- A flat steel bar must swing freely, through 66 degrees, on the side of a sign's aluminium leg. This part is the bearing between them.
- Leg: flat face 22.2 mm wide, wall 1.2 mm, with a 4.9 mm hole.
- A 4.8 mm blind rivet passes through bearing and wall and pulls them tight. Its head is 10 mm across.
- Bar: 1.9 mm thick, 20 mm wide, with a 7.2 mm hole. Its near face runs 1 mm off the leg and must not rub on it.
- Radial load: 70 N when somebody leans on the sign, 148 N at a kick.
- Wet and gritty outdoors; no lubrication after assembly.
- 80,000 a year.

A blind rivet set straight through the bar would clamp it, and the stay would not fold. The bush takes the clamping instead. Its shoulder is 2.1 mm long for a 1.9 mm bar, so 0.2 mm of end play remains however hard the rivet pulls.

The 7 mm shoulder turns in the bar's 7.2 mm hole. At 148 N the bearing pressure is 148 / (7 x 1.9) = 11 MPa, which is light for steel. A flange 11 mm across and 1 mm thick keeps the bar off the leg and spreads the rivet's pull over the thin wall. On the other side the rivet's own head retains the bar, so one flange is enough.

The 4.9 mm bore leaves a wall of 1.05 mm. With one flange and no undercut, the shape can be cold headed from C10C wire and pierced, with little scrap at this volume. Zinc plating protects it from the wet.

CAD program (FreeCAD, mm):

```python
"""Stay bush. Its flange keeps the bar off the leg; its shoulder is longer than the bar is thick."""

import FreeCAD as App
import Part
from FreeCAD import Vector

PIVOT_RIVET_D = 4.8
RIVET_PLAY = 0.1
BAR_T = 1.9
BUSH_D, BUSH_FLANGE_D, BUSH_FLANGE, PIVOT_PLAY = 7, 11, 1, 0.2  # the rivet clamps the bush, and the bar turns on its shoulder
BUSH_L, BUSH_BORE = BUSH_FLANGE + BAR_T + PIVOT_PLAY, PIVOT_RIVET_D + RIVET_PLAY

flange = Part.makeCylinder(BUSH_FLANGE_D / 2, BUSH_FLANGE)
shoulder = Part.makeCylinder(BUSH_D / 2, BUSH_L)
bore = Part.makeCylinder(BUSH_BORE / 2, BUSH_L + 2, Vector(0, 0, -1))

bush = flange.fuse(shoulder).cut(bore).removeSplitter()

result = bush
Part.show(result)
```
